Each of a pump's six valves closes a flat 18 mm plate against this seat, which stands in a 25 mm brass pocket over a passage either 15 mm wide, or 11 mm wide and 3 mm off centre. Heights count from the pocket's floor: a 21.5 × 2 mm O-ring seals the seat at the bottom, a plastic cage comes down to 4.6 mm, where its barbs must snap in to a 20.3 mm circle below 6.15 mm, its 21.06 mm bore fits round the seat above them, and the plate rests at 8 mm. With 350 bar above and almost none below, the plate strikes 1,450 times a minute in water of up to 60 °C; 24,000 seats a year are required.

Repeated blows in water need hard stainless steel: 420, turned, tumbled, hardened to 52 HRC, and ground on the sealing face.

The bore is 15 mm, to match the wider passage. The top is flat out to 19.8 mm, so the 18 mm plate always rests on a full ring, about 1.3 mm wide at its narrowest when the plate sits to one side.

At the foot a 21.7 mm diameter carries the O-ring, squeezed from 2 to 1.65 mm. Its end has a 20 degree lead-in, 0.7 mm long, which narrows it to 21.2 mm, so the ring goes on without being cut by a hard edge. Pressure acts on the 21.7 mm circle and presses the seat down with 12.9 kN, at most about 77 MPa on the brass floor.

A 24.9 mm flange above the O-ring centres the seat. Between flange and top bead a 20.2 mm groove takes the cage's barbs, so the valve goes in and comes out as one unit.

The part in CadQuery (millimetres):

```python
"""Valve seat."""

import math
import cadquery as cq

PLAY = 0.05
GLAND_W, GLAND_DEPTH = 2.7, 1.65  # groove for a 2 mm O-ring
POCKET_D = 25
VALVE_BORE = 15
SEAT_H, SEAT_FLANGE, SEAT_BEAD, SEAT_BEAD_D, SNAP = 8, 4.6, 6.2, 21, 0.4
SEAT_LEAD, SEAT_LEAD_ANGLE = 0.7, 20  # the O-ring goes onto the seat over this lead-in, whose edges are tumbled round


def tan(degrees):
    return math.tan(math.radians(degrees))


def seat_profile():
    bore, step, r, bead = VALVE_BORE / 2, POCKET_D / 2 - GLAND_DEPTH, POCKET_D / 2 - PLAY, SEAT_BEAD_D / 2
    return [(bore, SEAT_H), (bead - 0.6, SEAT_H), (bead, SEAT_H - 1.1), (bead, SEAT_BEAD), (bead - SNAP, SEAT_BEAD), (bead - SNAP, SEAT_FLANGE), (r, SEAT_FLANGE), (r, GLAND_W), (step, GLAND_W),
            (step, SEAT_LEAD), (step - SEAT_LEAD * tan(SEAT_LEAD_ANGLE), 0), (bore, 0)]


profile = seat_profile()

body = cq.Workplane("XZ").polyline(profile).close().revolve(360, (0, 0, 0), (0, 1, 0))

result = body
```
